- Floor of the case of an outdoor cabinet air conditioner. It carries a 15 kg compressor that pulses at 47.5 Hz.
- Datum: x from the middle, y back from the front cover's face, z up from the underside.
- Side walls: inner faces at x ±252.8. Their lips lie in the planes y 12 and y 230.8 and reach in to x ±234.
- Front cover: M4 at x ±175, z 11. Rear panel: M4 at x -175, 0 and 175, z 11.
- Door flange: M4 from below at x ±100, y 24.
- Drain socket: 16 mm spigot at x 160, y 70.
- The compressor's bed covers x -200 to -10, y 44 to 220. Two fan rails stand at x 5 and 205, y 77 to 95.
- Rain enters behind the door flange and must run out below. No opening may admit a 12.5 mm probe.
- 2,000 a year.

The floor has to close the case at the bottom, carry the compressor and let rain out. I make it a shallow tray of 1.2 mm galvanised sheet. At 2,000 a year, laser and press brake save a dedicated tool. Powder goes on after welding, so it also covers the cut edges.

Front and rear lips rise 20 mm, which leaves 9 mm of sheet above the screw line at z 11. They end at x ±233.7, 0.3 mm short of the side walls' lips, so the covers meet one continuous frame. Flanges 18 mm high at both ends take the spot welds to the walls.

The compressor's bed lies on the floor like a low dam, so there are weep holes on both sides of it: one at x -225 and three at x 40, 130 and 225, all at y 212. At 8 mm they keep the probe out. The drain hole is 16.2 mm, which gives the spigot 0.1 mm all round.

CAD program (CadQuery, mm):

```python
"""Base."""

import cadquery as cq

SHEET = 1.2  # every bend has an inside radius of one thickness
WELD_GAP = 0.3
WELD_FLANGE = 18
SPIGOT_PLAY = 0.2
NUT_HOLE = 5.4
COVER_STANDOFF_D = 7.1
WIDTH = 508
DEPTH = 232
HALF = WIDTH / 2
INNER = HALF - SHEET
FRONT, REAR = 12, DEPTH - SHEET  # outer faces of the lips
LIP = 20
OPENING = HALF - LIP
LIP_SPAN = (WELD_GAP - OPENING, OPENING - WELD_GAP)
FLANGE_Y = 24  # clinch nuts for the door flange; they are blind, so that no rain gets in
FLANGE_XS = (-100, 100)
WEEP_D, WEEPS = 8, [(x, 212) for x in (-225, 40, 130, 225)]
SCREW_EDGE = 11
END_SCREW_XS = (-175, 175)
PANEL_SCREW_XS = (-175, 0, 175)
DRAIN = (160, 70)
HOSE_D = 16

BEND = 2 * SHEET  # outside radius


def facing(y):
    """The plane at y as seen from the front: x and z across it, its normal forward."""
    return cq.Workplane("XZ", origin=(0, y, 0))


def channel(plane, low, high, height, length):
    """A sheet with a square bend and a leg at both ends, low and high being the legs' outer faces."""
    return (
        plane.moveTo(low, height)
        .lineTo(low, BEND)
        .tangentArcPoint((BEND, -BEND))
        .lineTo(high - BEND, 0)
        .tangentArcPoint((BEND, BEND))
        .lineTo(high, height)
        .lineTo(high - SHEET, height)
        .lineTo(high - SHEET, BEND)
        .tangentArcPoint((-SHEET, -SHEET))
        .lineTo(low + BEND, SHEET)
        .tangentArcPoint((-SHEET, SHEET))
        .lineTo(low + SHEET, height)
        .close()
        .extrude(length)
    )


def holes(plane, points, d):
    """Cutters for round holes through the sheet on the plane."""
    return plane.pushPoints(points).circle(d / 2).extrude(SHEET)


# a tray between the sides, with lips that run on from theirs
sides = channel(facing(REAR - BEND), -INNER, INNER, WELD_FLANGE, REAR - FRONT - 2 * BEND)
lips = channel(
    cq.Workplane("YZ", origin=(LIP_SPAN[0], 0, 0)), FRONT, REAR, LIP, LIP_SPAN[1] - LIP_SPAN[0]
)

result = (
    sides.union(lips)
    .cut(holes(cq.Workplane("XY"), [(x, FLANGE_Y) for x in FLANGE_XS], NUT_HOLE))
    .cut(holes(facing(FRONT + SHEET), [(x, SCREW_EDGE) for x in END_SCREW_XS], COVER_STANDOFF_D))
    .cut(holes(facing(REAR), [(x, SCREW_EDGE) for x in PANEL_SCREW_XS], NUT_HOLE))
    .cut(holes(cq.Workplane("XY"), WEEPS, WEEP_D))
    .cut(holes(cq.Workplane("XY"), [DRAIN], HOSE_D + SPIGOT_PLAY))
)
```
